- The output shaft of a miniature servo, with its last gear wheel; 20,000 a year.
- Datum: underside of the lower bearing, z up along the axis; mm.
- Bearings: 4 bore, z = 0 to 2; 6 bore, z = 9.4 to 11.9, fitted over the top end.
- Driving pinion: 12 teeth, module 0.4, shifted +0.5, 8.6 away, z = 5.35 to 7.85.
- Wheels on that same axis pass close by: 12.0 across at z = 2.3 to 3.55, and 10.2 across at z = 7.85 to 9.05.
- The housing is 13.07 across round the wheel.
- Arm: 25-tooth spline, 5.9 across, z = 13.3 to 17.1, with an M3 screw.
- A sensor coupler's blade, 2.39 x 1.29 x 1.6, presses into the lower end.
- A stop pin, its knurled shank 1.5 across and 2.1 long, presses in from below at radius 4.2, opposite the pinion at neutral.
- Load: 0.29 N m, and 29 N sideways at the top.

Two neighbouring wheels set this shaft's waistline. The lower one comes within 2.6 mm of the axis, so the shaft is 4.7 mm across there. The upper one comes within 3.5 mm, so the collar above the wheel is 6.6 mm.

The centre distance calls for 31 teeth. They carry 0.29 N m / 6.2 mm = 47 N over a wheel 2.25 mm wide, whose top stays 0.4 mm below the passing wheel. Its tips are cut to 12.6 mm to clear the housing.

I choose 420 stainless, which hardens and resists corrosion at the exposed end. Metal injection moulding forms the fine spline and the coupler's socket with the blank. The wheel is then turned and hobbed, and the journals are ground after hardening to 6.003 and 4.003 mm, a light press in the bearings.

The spline stays below 6 mm, so the upper bearing slides over it. The M3 thread is 6 mm deep. The stop pin's hole is 1.45 mm, a press fit.

The part in CadQuery (millimetres):

```python
"""Output gear."""

from math import acos, cos, hypot, pi, radians, sin, tan
import cadquery as cq

DRAFT = 0.5
STAGE_4 = (0.4, 12, 31)
SHIFT = 0.5  # pinions are shifted out, wheels in
BACKLASH_4 = 0.012
ROOT_FILLET = 0.25  # of the module
OUTPUT_WHEEL_D = 12.6

DECK_Z = 17.9
THRUST_H = 0.2
GEAR_GAP = 0.4
GEAR_1_Z = DECK_Z + THRUST_H
WHEEL_1_B = 1.25
WHEEL_2_B = 1.0
PINION_1_B = WHEEL_2_B + 2 * GEAR_GAP
PINION_3_Z = GEAR_1_Z + WHEEL_1_B + PINION_1_B
PINION_3_B = 2.5
WHEEL_3_Z = PINION_3_Z + PINION_3_B
GEAR_CHAMFER = 0.15
OUTPUT_Z, OUTPUT_H = 15.8, 17.1
WAIST_D, OUTPUT_WHEEL_B = 4.7, 2.25
OUTPUT_WHEEL_TOP = WHEEL_3_Z - GEAR_GAP - OUTPUT_Z
OUTPUT_WHEEL_Z = OUTPUT_WHEEL_TOP - OUTPUT_WHEEL_B
COLLAR_D, COLLAR_TOP, JOURNAL_TOP, NECK_D = 6.6, 9.4, 12.8, 5.1
SPLINE_TEETH, SPLINE_D, SPLINE_ROOT, SPLINE_Z = 25, 5.9, 5.3, 13.3  # 25T standard servo horn
SPLINE_LAND, SPLINE_GAP, SPLINE_TOP_D, SPLINE_CHAMFER = 0.16, 0.1, 4.7, 0.5
THREAD_D, THREAD_PITCH, COUNTERSINK_D = 3, 0.5, 3.7  # M3 horn screw
THREAD_L, TAP_DRILL_L = 6, 7.3
BLADE_L, BLADE_T, BLADE_H = 2.3, 1.2, 1.6  # socket of the coupler's blade
STOP_R = 4.2
STOP_HOLE = 1.45
LOWER_BEARING = (4, 7, 2)
JOURNAL_D, FOOT_D = 6.003, 4.003  # k5: the inner rings are lightly pressed


def polar(radius, angle):
    return radius * cos(angle), radius * sin(angle)


def gear_wheel(module, teeth, shift, backlash, outside, width):
    """Involute teeth of 20 degrees with rounded roots, the first on +X."""
    pressure = radians(20)
    pitch_r = module * teeth / 2
    base_r, root_r = pitch_r * cos(pressure), pitch_r + module * (shift - 1.25)
    tip_r, foot_r = outside / 2, max(base_r, root_r)
    thickness = module * (pi / 2 + 2 * shift * tan(pressure)) - backlash

    def half(r):
        roll = acos(min(1, base_r / r))
        return thickness / (2 * pitch_r) + tan(pressure) - pressure - tan(roll) + roll

    flank = [foot_r + (tip_r - foot_r) * t for t in (0, 0.1, 0.3, 0.6, 1)]
    step, foot = 2 * pi / teeth, half(foot_r)
    outline = cq.Workplane("XY").moveTo(*polar(root_r, -foot))
    for k in range(teeth):
        turn = k * step
        rise = [polar(r, turn - half(r)) for r in flank]
        fall = [polar(r, turn + half(r)) for r in reversed(flank)]
        outline = (
            outline.lineTo(*rise[0])
            .threePointArc(rise[1], rise[2])
            .threePointArc(rise[3], rise[4])
            .threePointArc(polar(tip_r, turn), fall[0])
            .threePointArc(fall[1], fall[2])
            .threePointArc(fall[3], fall[4])
            .lineTo(*polar(root_r, turn + foot))
            .threePointArc(polar(root_r, turn + step / 2), polar(root_r, turn + step - foot))
        )
    return (
        outline.close()
        .extrude(width)
        .edges("|Z")
        .filter(lambda e: hypot(e.Center().x, e.Center().y) < root_r + 0.001)
        .fillet(ROOT_FILLET * module)
    )


def spline_outline(z, grow=0.0):
    step, land, gap = 2 * pi / SPLINE_TEETH, SPLINE_LAND / SPLINE_D, SPLINE_GAP / SPLINE_ROOT
    corners = ((SPLINE_ROOT, gap - step / 2), (SPLINE_D, -land), (SPLINE_D, land), (SPLINE_ROOT, step / 2 - gap))
    points = [polar(d / 2 + grow, k * step + turn) for k in range(SPLINE_TEETH) for d, turn in corners]
    return cq.Wire.makePolygon([cq.Vector(x, y, z) for x, y in points], close=True)


def drafted(height):
    return height * tan(radians(DRAFT))


def output_profile():
    """(radius, height) of the turned faces, from the top down, without the wheel."""
    journal_r, foot_r, foot_l = JOURNAL_D / 2, FOOT_D / 2, LOWER_BEARING[2]
    return [(SPLINE_TOP_D / 2, OUTPUT_H), (journal_r, OUTPUT_H - SPLINE_CHAMFER), (journal_r, SPLINE_Z),
            (NECK_D / 2, SPLINE_Z), (NECK_D / 2, JOURNAL_TOP), (journal_r - 0.1, JOURNAL_TOP), (journal_r, JOURNAL_TOP - 0.1),
            (journal_r, COLLAR_TOP), (COLLAR_D / 2, COLLAR_TOP), (COLLAR_D / 2, OUTPUT_WHEEL_Z),
            (WAIST_D / 2, OUTPUT_WHEEL_Z), (WAIST_D / 2, foot_l), (foot_r, foot_l), (foot_r, GEAR_CHAMFER), (foot_r - GEAR_CHAMFER, 0)]


def output_spline(start):
    """The serrations from this height up, with the draft of their mould."""
    outlines = [spline_outline(z, drafted(SPLINE_Z + 2 - z)) for z in (start, OUTPUT_H)]
    return cq.Workplane(obj=cq.Solid.makeLoft(outlines, True))


def output_socket():
    """Keyed socket for the coupler's blade, with its lead-in"""
    lead_in = (
        cq.Workplane("XY")
        .slot2D(BLADE_L + 2 * GEAR_CHAMFER, BLADE_T + 2 * GEAR_CHAMFER)
        .extrude(GEAR_CHAMFER, taper=45)
    )
    return cq.Workplane("XY").slot2D(BLADE_L, BLADE_T).extrude(BLADE_H + 0.2).union(lead_in)


# The blank is metal injection moulded for its spline, which is finer than the shop's hobs
turned = (
    cq.Workplane("XZ")
    .polyline([(0, OUTPUT_H), (0, 0), *output_profile()[::-1]])
    .close()
    .revolve(360, (0, 0, 0), (0, 1, 0))
)
blank = (
    cq.Workplane("XY")
    .circle(COLLAR_D / 2)
    .extrude(SPLINE_Z)
    .union(output_spline(SPLINE_Z))
    .intersect(turned)
)

# the hobbed wheel, the coupler's socket and the stop pin's hole
wheel = gear_wheel(STAGE_4[0], STAGE_4[2], -SHIFT, BACKLASH_4, OUTPUT_WHEEL_D, OUTPUT_WHEEL_B)
stop_hole = (
    cq.Workplane("XY", origin=(-STOP_R, 0, OUTPUT_WHEEL_Z))
    .circle(STOP_HOLE / 2)
    .extrude(OUTPUT_WHEEL_B)
)
gear = (
    blank.union(wheel.translate((0, 0, OUTPUT_WHEEL_Z)))
    .cut(output_socket())
    .cut(stop_hole)
)

# M3 for the horn's screw
result = (
    gear.faces(">Z")
    .workplane(origin=(0, 0, OUTPUT_H))
    .cskHole(THREAD_D, COUNTERSINK_D, 90, THREAD_L)
    .faces(">Z")
    .workplane(origin=(0, 0, OUTPUT_H))
    .hole(THREAD_D - THREAD_PITCH, TAP_DRILL_L)
)
```
